Please design the short arm at the top of our glass lifter's mast. The mast is an upright square tube, 50.8 mm wide with a 4 mm wall. Your arm leaves it at a right angle, toward the pane, and is joined to it through a 6 mm steel plate set at 45° in the corner. The plate has a 30 mm drain hole in its middle, which links the two tubes.

Measure from the point where the two axes cross. A 12 mm thick lifting lug sits along the arm's top face, from 50 to 227 mm. The crane pulls up on it with 5.5 kN, at 203 mm in the worst case, and tests double that. The pane sweeps past at 260 mm, so stay clear of it.

The mast head must not rust, and no liquid may stay trapped in it. Used under cover; 100 a year.

The arm is a cantilever: 5.5 kN at 203 mm gives 1.12 kN m at the corner. I use the mast's own section, 50.8 x 4 mm square tube in S355. Its section modulus is about 9,900 mm³, so the stress is 113 MPa, and 226 MPa under the test load, against a yield of 355 MPa. Matching sections also let the walls meet all round the corner plate.

The tube is sawn square at one end and at 45° at the other. The mitre is set back 4.2 mm along the axis, which is half the 6 mm plate measured along the tube. The top face is the long one, 254 mm, and the underside is 203 mm.

The square end stops at 233 mm. That carries the whole lug with 6 mm to spare and leaves 27 mm to the passing pane. It stays open, so the bath runs out when the welded mast head is zinc-plated. There are no holes to drill.

The part in CadQuery (millimetres):

```python
"""Jib."""

import math
import cadquery as cq

OUTER = (60, 4, 8)
INNER = (50.8, 4, 8)
TUBE = OUTER[0]
MAST_OFF = -147
JIB_END = 86
KNEE_T = 6
KNEE_SHIFT = KNEE_T / math.sqrt(2)


def rounded_bar(plane, width, radius, length):
    return plane.rect(width, width).extrude(length).edges("|Y").fillet(radius)


def square_tube(plane, tube, length):
    width, wall, radius = tube
    bore = rounded_bar(plane, width - 2 * wall, radius - wall, length)
    return rounded_bar(plane, width, radius, length).cut(bore)


jib = square_tube(
    cq.Workplane("XZ").workplane(offset=MAST_OFF - JIB_END),
    INNER,
    JIB_END - MAST_OFF + TUBE,
)

knee = cq.Plane(origin=(0, KNEE_SHIFT, 0), xDir=(1, 0, 0), normal=(0, -1, -1))
waste = cq.Workplane(knee).rect(4 * TUBE, 4 * TUBE).extrude(2 * TUBE)

result = jib.cut(waste)
```
